Background: the base of a serving robot is closed at the back by one removable cover, over the battery and the power electronics. Heights are above the floor; mm.

Requirements:
- Fill the space from 58 to 196 high, and 69 degrees to each side of astern, between two side covers and below a round band.
- Continue the neighbours' surface: a rounded square of half size 234 at the bottom (superellipse, exponent 2.56), nearly round at 245 at the top (exponent 2.03).
- Hang from four 4.2 screws driven from below into seats 190 high, 220 from the robot's centre, at 19 and 54 degrees each side of astern.
- A fixed lip behind the lower edge stops it from being pushed in.
- Leave free a service panel 150 wide and 98 high, centred 127 up. The battery, 140 x 58, comes out there.
- Let warm air out.
- Survive kicks and wet cleaning.

The surface is curved both ways and has to match its neighbours, so the cover is an ABS moulding, 3 mm thick, drawn straight backwards.

Everything on it follows that one direction. The four tabs reach straight in from the wall, even those at 54 degrees, and their screw slots are open at the inner end. The cover is pushed on past loosened screws, which are then tightened from below. No screw shows outside.

The opening is 156 x 104 mm, 3 mm larger all round than the panel. The battery passes with 8 mm at each side. Six slots of 56 x 5 mm on each side of it let air through, about 3,300 mm² in all.

The cover stops 1.5 mm below the band, and 0.1 degree short of its share at each end, so that it doesn't jam against its neighbours. The lower edge has no fixings; the lip behind it takes the kicks.

The model, in CadQuery:

```python
"""Rear cover, drawn as if it closed the front: it looks to -y, and is turned half round z to stand astern. z is the height above the floor."""

import math
import cadquery as cq

WALL = 3
BAND_Z = 196
COVER_ROWS = [(58, 234, 2.56), (195, 245, 2.03)]  # height, half size, fullness of the plan
BUMPER_SPAN = 69
TAB_R, TAB_Z = 220, 187  # tabs by which the cover hangs: their screws' distance from the centre, and the height of their undersides
END_TAB_ANGLES = (-54, -19, 19, 54)
PORT_W, PORT_H, PORT_Z = 156, 104, 127  # opening for the service panel and the battery


def steps(first, last, count):
    return [first + (last - first) * k / count for k in range(count + 1)]


def around(radius, angle):
    """A place in plan, at an angle from straight ahead toward +x."""
    return radius * math.sin(math.radians(angle)), -radius * math.cos(math.radians(angle))


def plan_radius(size, fullness, angle):
    return size / sum(abs(v) ** fullness for v in around(1, angle)) ** (1 / fullness)


def cover_radius(angle, z):
    (z0, size0, full0), (z1, size1, full1) = COVER_ROWS
    share = (z - z0) / (z1 - z0)
    return plan_radius(size0 + (size1 - size0) * share, full0 + (full1 - full0) * share, angle)


def cover_wall(first, last, low, high, inset=0, thick=WALL):
    """A piece of the wall below the band, between two angles and two heights."""
    heights = steps(low, high, 4)
    sections = []
    for angle in steps(first, last, round((last - first) / 6)):
        lean = lambda z: math.hypot(1, cover_radius(angle, z + 0.5) - cover_radius(angle, z - 0.5)) ** 0.5
        outer, inner = [
            [(cover_radius(angle, z) - depth * lean(z), z) for z in heights]
            for depth in (inset, inset + thick)
        ]
        plane = cq.Plane((0, 0, 0), xDir=(*around(1, angle), 0), normal=(*around(1, angle - 90), 0))
        section = (
            cq.Workplane(plane)
            .spline(outer, parameters=heights)
            .lineTo(*inner[-1])
            .spline(inner[::-1], parameters=heights)
            .close()
        )
        sections.append(section.val())
    return cq.Workplane(obj=cq.Solid.makeLoft(sections))


def slotted_tab():
    """A tab that reaches straight back from a cover's wall, with an open slot for a screw."""
    width, height, length = 16, WALL - 0.15, 70
    growth = 2 * length * math.tan(math.radians(0.55))
    slot = (
        cq.Workplane("XY")
        .moveTo(-2.5, 0)
        .threePointArc((0, -2.5), (2.5, 0))
        .lineTo(2.8, 8)
        .lineTo(-2.8, 8)
        .close()
        .extrude(WALL, both=True)
    )
    return (
        cq.Workplane("XZ", origin=(0, 7, 0))
        .rect(width, height)
        .workplane(offset=length)
        .rect(width + growth, height + growth)
        .loft()
        .cut(slot)
    )


cover = cover_wall(0.1 - BUMPER_SPAN, BUMPER_SPAN - 0.1, COVER_ROWS[0][0], BAND_Z - 1.5)

room = cover_wall(-BUMPER_SPAN, BUMPER_SPAN, TAB_Z - 2, TAB_Z + WALL + 2, 0.6, 50)
tab = slotted_tab()
for angle in END_TAB_ANGLES:
    cover = cover.union(tab.translate((*around(TAB_R, angle), TAB_Z + WALL / 2)).intersect(room))

# service opening and vents
port = (
    cq.Workplane("XZ", origin=(0, -180, PORT_Z))
    .rect(PORT_W, PORT_H)
    .extrude(80)
    .edges("|Y")
    .fillet(8)
)
vents = (
    cq.Workplane("XZ", origin=(0, -180, PORT_Z))
    .rarray(240, 11, 2, 6)
    .slot2D(56, 5)
    .extrude(80)
)

result = cover.cut(port).cut(vents)
```
